A survey aircraft's wing skins are 0.8 mm plywood and would buckle between the ribs without lengthwise stiffeners, five of which run nearly the whole length of each panel. Each lies under the skin and is let into seven ribs, starting 2 mm outboard of the root rib's outer face and ending 1 mm short of the tip rib's outer face, 991 mm from the root rib's; at two of the five places tubes and the servo leave little depth under the skin. The yearly need is 300, and every gram counts.

With 300 a year and five places in each wing, one plain piece for all of them is worth most. It is a planed spruce strip of 3 x 5 mm, sawn to 988 mm, with no other work. Spruce is stiff for its weight and glues well to plywood. One strip weighs about 7 g.

The section is oblong on purpose. Standing with its 5 mm upright, its second moment of area is 3 x 5³ / 12 = 31 mm⁴. Where depth is short it lies on its side, 3 mm deep, and still gives 11 mm⁴. A square strip could not offer that choice.

The ends are cut square. The gaps at both ends take up small errors in length, so nothing needs trimming when the wing is put together.

The model, in CadQuery:

```python
"""Long stringer."""

import cadquery as cq

PLY, THICK_PLY = 3, 6
ROOT_Y = 93
TIP_Y = 1090
RIBS = [ROOT_Y, 245, 397.5, 570, 665, 805, 945, TIP_Y - PLY]  # inboard faces
STRINGER, STRINGER_Y = (3, 5), ROOT_Y + THICK_PLY + 2  # spruce: width and depth; where they begin
STRINGERS = {  # the rib at which they end; for each the flat that it lies under, % of chord, and whether it lies on its side to clear tubes and servo
    "Long stringer": (7, [(4, 24.25, False), (2, 46.5, False), (1, 61, True), (10, 18, False), (11, 38.5, True)]),
    "Short stringer": (3, [(3, 34.5, True), (0, 77.5, False), (11, 60, False)])}


def stringer_length(name):
    return RIBS[STRINGERS[name][0]] + PLY - 1 - STRINGER_Y


name = "Long stringer"

result = cq.Workplane("XY").rect(*STRINGER).extrude(stringer_length(name))
```
